Carries one rotor of a folding quadcopter and swings forward by 120° to stow. Datum: hinge axis at x 0, y 0; x outward along the open arm; z above ground; mm.
- Hinge: hull post, 7.4 across at z 28.5, a 7.2° cone. It is 2.4 high, with a horn to 6.5 on the hull's side only, so that the leads can pass over it. The axis leans 6.5° toward (−0.45, −0.89). There is 8.25 along it up to the shell, whose conical socket takes a pivot 6 across and 2.6 high.
- A leaf spring, 7.6 wide with a nose of radius 1.25, bears on the hinge end at 153° from +x when open and 273° when folded. It must hold both positions against hull stops.
- Motor axis upright at (72, 6), base on z 35.6, 13.4 across, three M1.6 screws on a 10 mm circle. Its 18 mm bell starts 4.2 above the base.
- Three 0.9 mm leads run from motor to hinge and out through its top.
- A separate cover closes the underside, with 1.4 mm screws at (23, 6, 31.3) and (51, 6, 32.5).
- Full power: 1.5 N upward, 15 mN m.
- 60,000 a year.

The leads have to lie inside, so the arm is a channel open below: 8 mm wide, 1.1 mm walls, 10.5 mm high near the root and 8.3 at the cup. That puts the height in the direction in which thrust bends it. I mould it in ABS.

The leaning hinge is the difficulty. The mould opens upright, but bore and pivot lean by 6.5°. As cones of 7.2° they keep 0.7° of draft on their steepest side and come out without a slide.

The eye is 10.4 mm across and 8 high, so the spring bears on its whole width. Its two notches are 0.4 mm deep with rounded lips. They lie 1.5° beyond each end of the swing, so the spring keeps pressing the arm against its stop. The notch for the open arm can't leave with either half of the upright mould: it leans sideways by 0.9 mm over the eye's height, which locks its flanks. So I form it with a small slide, 8 mm high, that draws outward by at least 1 mm at 151.5° from +x. The slide takes in both lips, so that no seam lies where the spring rests; the other notch leaves with the lower half. A 3 mm hole through the pivot passes the leads.

The motor sits in a cup 20 mm across and 3.7 deep, which leaves 0.5 mm under the turning bell. Two bosses inside the channel take the cover's screws.

The model, in CadQuery:

```python
"""Rear left arm."""

from math import acos, cos, degrees, hypot, radians, sin, tan
import cadquery as cq

WALL = 1.2
DRAFT = 1.0
FINE_DRAFT = 0.6
ROOT_R, SEAT_R = WALL / 2, WALL / 4  # in the inside corners of mouldings, and where another piece seats close by
FAR = 120  # reach of cuts that run right through
SMALL_PILOT, SMALL_BOSS = 1.1, 3.2
M16_CLEAR = 1.8
HINGE_Z, LEAN, ANGLE = 28.5, 6.5, 27  # the lean takes the motor under the front arm
REACH, OFFSET, FOLD = 72, 6, 120
STEP, BAR, CUP = (17, 13), (28.4, 38.9, 30.5, 38.8), (29.5, 39.3)
ARM_W = 8
ARM_WALL = 1.1
EYE_R, EYE_H, EYE_BORE_R, CONE = 5.2, 8, 3.8, 7.2
TRUNNION_R = 3
TRUNNION_H = 2.6
WIRE_WAY = 3
NOTCH_R, NOTCH_LIP, NOTCH_DEPTH, NOTCH_LEAD = 1.35, 0.8, 0.4, 1.5  # each notch lies by the lead beyond its stop, so that the spring presses the arm against it
CUP_D, CUP_BORE, CUP_DEPTH = 20, 17.7, 3.7
COVER_BLOCK = 2.5
BASE_D = 13.4
BASE_PCD = 10

MOTOR = (REACH, OFFSET)
MOTOR_SEAT = CUP[1] - CUP_DEPTH
HINGE = cq.Plane(
    cq.Location((0, 0, HINGE_Z))
    * cq.Location((0, 0, 0), (0, 0, 1), -ANGLE)
    * cq.Location((0, 0, 0), (1, 0, 0), LEAN)
    * cq.Location((0, 0, 0), (0, 0, 1), ANGLE)
)


def across(points):
    """A line from the middle to the left, continued from the right."""
    return [(-x, *rest) for x, *rest in reversed(points) if x] + list(points)


def shrunk(points, by):
    """A clockwise polygon with every side moved inwards."""
    corners = []
    for (x0, y0), (x, y), (x1, y1) in zip(points[-1:] + points[:-1], points, points[1:] + points[:1]):
        before, after = hypot(x - x0, y - y0), hypot(x1 - x, y1 - y)
        u0, v0 = (y - y0) / before, (x0 - x) / before
        u1, v1 = (y1 - y) / after, (x - x1) / after
        share = by / (1 + u0 * u1 + v0 * v1)
        corners.append((x + share * (u0 + u1), y + share * (v0 + v1)))
    return corners


def prism(points, start, end, draft):
    """The clockwise polygon drawn up from start to end. It narrows by the draft on its way."""
    height = end - start
    return (
        cq.Workplane("XY", origin=(0, 0, start))
        .polyline(points).close()
        .workplane(offset=height)
        .polyline(shrunk(points, height * tan(radians(draft)))).close()
        .loft(ruled=True)
    )


def peg(d, start, end, at=(0, 0), draft=0, on=cq.Plane.XY()):
    """A round boss or hole, d across at start."""
    length = abs(end - start)
    base = on.toWorldCoords((at[0], at[1], start))
    way = on.zDir * (1 if end > start else -1)
    if draft:
        solid = cq.Solid.makeCone(d / 2, d / 2 - length * tan(radians(draft)), length, base, way)
    else:
        solid = cq.Solid.makeCylinder(d / 2, length, base, way)
    return cq.Workplane(obj=solid)


def widened(size, height, draft=FINE_DRAFT):
    """The size at its root of what is size across at its tip."""
    return size + 2 * abs(height) * tan(radians(draft))


def dished(hollow, end="<Z", radius=ROOT_R):
    """A hollow with the corner round its floor (<Z) or its ceiling (>Z) rounded."""
    return hollow.faces(end).edges().fillet(radius)


def polar(radius, angle):
    return radius * cos(radians(angle)), radius * sin(radians(angle))


def root_plan():
    outer, inner = OFFSET + ARM_W / 2, OFFSET - ARM_W / 2
    return [(-2.6, 2.6), (0.8 * OFFSET, outer), (REACH - CUP_BORE / 2 + 1, outer), (REACH - CUP_BORE / 2 + 1, inner), (6, inner), (2.4, -2.2)]


def bar_z(x):
    """Underside and top of the bar at x."""
    share = (x - STEP[1]) / (REACH - CUP_D / 2 - STEP[1])
    low, high, cup_low, cup_high = BAR
    return low + (cup_low - low) * share, high + (cup_high - high) * share


def arm_slab(inset=0.0, down=0.0):
    """The heights of an arm: its thin root, square to the hinge, and beyond the slanted step its bar with bevelled edges."""
    def section(x):
        low, high = bar_z(x)
        if inset:
            half = [(ARM_W / 2 + 2, high - inset), (ARM_W / 2 + 2, low - down)]
        else:
            half = [(ARM_W / 2 - 0.8, high), (ARM_W / 2 + 2, high - 2.8), (ARM_W / 2 + 2, low - down)]
        return [(OFFSET + y, z) for y, z in across(half)]

    slant = (STEP[0] - STEP[1]) / ARM_W

    def beyond(more):
        edge = [(sum(STEP) / 2 - slant * y + inset + more, OFFSET + y) for y in (-16, 16)]
        return cq.Workplane("XY").polyline(edge + [(FAR, OFFSET + y) for y in (16, -16)]).close().extrude(FAR)

    x0, x1 = -8, STEP[0] + 5
    root = (
        cq.Workplane(HINGE)
        .workplane(offset=-down)
        .polyline([(x0, -8), (x1, -8), (x1, 16), (x0, 16)]).close()
        .extrude(EYE_H - inset + down)
    )
    start = STEP[1] - 4
    bar = (
        cq.Workplane("YZ", origin=(start, 0, 0))
        .polyline(section(start)).close()
        .workplane(offset=REACH - start)
        .polyline(section(REACH)).close()
        .loft(ruled=True)
    )
    return root.cut(beyond(1)).union(bar.intersect(beyond(0)))


def motor_well():
    return dished(peg(CUP_BORE, CUP[1], MOTOR_SEAT, MOTOR, DRAFT))


def motor_screws():
    return [(REACH + x, OFFSET + y) for x, y in (polar(BASE_PCD / 2, angle) for angle in (0, 120, 240))]


def cover_screws():
    """x, y and the height at which the cover's block meets the arm's boss"""
    return [(x, OFFSET, bar_z(x)[0] + COVER_BLOCK) for x in (STEP[0] + 6, REACH - 21)]


def arm_room():
    """The hollow of an arm, open below: the eye's bore, the wire channel and the room under the motor"""
    half, foot = ARM_W / 2 - ARM_WALL, HINGE_Z - 4
    knee = 0.8 * OFFSET + 0.7
    end = REACH - BASE_D / 2 - 0.5
    plan = [(-0.9, 1.2), (knee, OFFSET + half), (end, OFFSET + half), (end, OFFSET - half), (knee + 0.2, OFFSET - half), (1.3, -1)]
    room = (
        prism(plan, foot, BAR[1], FINE_DRAFT)
        .intersect(arm_slab(ARM_WALL, 3))
        .edges()
        .filter(lambda edge: edge.Center().z > HINGE_Z + EYE_H / 2 and abs(edge.tangentAt(0).x) > 0.9)
        .fillet(ROOT_R)
    )
    bore = dished(peg(widened(2 * EYE_BORE_R, 1, CONE), -1, EYE_H - ARM_WALL, draft=CONE, on=HINGE), ">Z", SEAT_R)
    cup = dished(peg(CUP_BORE, CUP[0] - 1, MOTOR_SEAT - WALL, MOTOR, DRAFT), ">Z")
    return room.union(bore).union(cup)


def notch_angles():
    """Open and folded. On the leaning rear hinge a slide in the mould forms the open one."""
    return [180 - ANGLE + turn for turn in (-NOTCH_LEAD, FOLD + NOTCH_LEAD)]


def eye_plan(z):
    """The eye's outline at height z. The detent's nose seats in either notch, and climbs out over a rounded lip"""
    inset = z * tan(radians(FINE_DRAFT))
    notch_at, lip_at, apart = EYE_R - NOTCH_DEPTH + NOTCH_R, EYE_R - NOTCH_LIP, NOTCH_R + NOTCH_LIP
    spread = degrees(acos((notch_at**2 + lip_at**2 - apart**2) / (2 * notch_at * lip_at)))
    turn = degrees(acos((notch_at**2 + apart**2 - lip_at**2) / (2 * notch_at * apart)))

    def on_lip(angle, side, way):
        x, y = polar(lip_at, angle + side * spread)
        dx, dy = polar(NOTCH_LIP - inset, angle + way)
        return x + dx, y + dy

    angles = notch_angles()
    between = sum(angles) / 2
    points = []  # ends and middles of the arcs by turns
    for angle, middle in zip(angles, (between, between + 180)):
        points += [
            on_lip(angle, -1, -spread),
            on_lip(angle, -1, (turn - spread) / 2),
            on_lip(angle, -1, turn),
            polar(notch_at - NOTCH_R - inset, angle),
            on_lip(angle, 1, -turn),
            on_lip(angle, 1, (spread - turn) / 2),
            on_lip(angle, 1, spread),
            polar(EYE_R - inset, middle),
        ]
    points = [cq.Vector(x, y, z) for x, y in points]
    ends = points[::2]
    return cq.Wire.assembleEdges(
        [cq.Edge.makeThreePointArc(a, b, c) for a, b, c in zip(ends, points[1::2], ends[1:] + ends[:1])]
    )


def build_arm():
    part = prism(root_plan(), HINGE_Z - 2.2, BAR[1] + 1, FINE_DRAFT).intersect(arm_slab())
    # The detent bears on the eye's whole height. Its bore and the trunnion are cones, so that they leave the mould although the rear hinge leans
    eye = cq.Solid.makeLoft([eye_plan(0), eye_plan(EYE_H)], True).moved(HINGE.location)
    part = part.union(cq.Workplane(obj=eye))
    part = part.union(peg(widened(2 * TRUNNION_R, 0.2, CONE), EYE_H - 0.2, EYE_H + TRUNNION_H, draft=CONE, on=HINGE))
    trunnion_root = HINGE.toWorldCoords((0, 0, EYE_H)).toTuple()
    part = part.edges(cq.selectors.NearestToPointSelector(trunnion_root)).fillet(SEAT_R)
    part = part.union(peg(CUP_D, *CUP, MOTOR, DRAFT))
    part = part.cut(motor_well()).cut(arm_room())
    top = HINGE.toWorldCoords((0, 0, EYE_H + TRUNNION_H / 2))
    part = part.cut(peg(WIRE_WAY, HINGE_Z + EYE_H - 2, HINGE_Z + EYE_H + TRUNNION_H + 1, (top.x, top.y)))
    for at in motor_screws():
        part = part.cut(peg(M16_CLEAR, MOTOR_SEAT - 2, MOTOR_SEAT + 1, at))
    part = part.cut(peg(4, MOTOR_SEAT - 2, MOTOR_SEAT + 1, MOTOR))
    for x, y, z in cover_screws():
        part = part.union(peg(SMALL_BOSS, bar_z(x)[1] - 0.6, z, (x, y), FINE_DRAFT))
        # The hole for a self-tapping screw, with its lead-in
        part = part.cut(peg(SMALL_PILOT, z, z + 4, (x, y)))
        part = part.cut(peg(SMALL_PILOT + 0.5, z, z + 0.3, (x, y), 42))
    return part


result = build_arm()
```
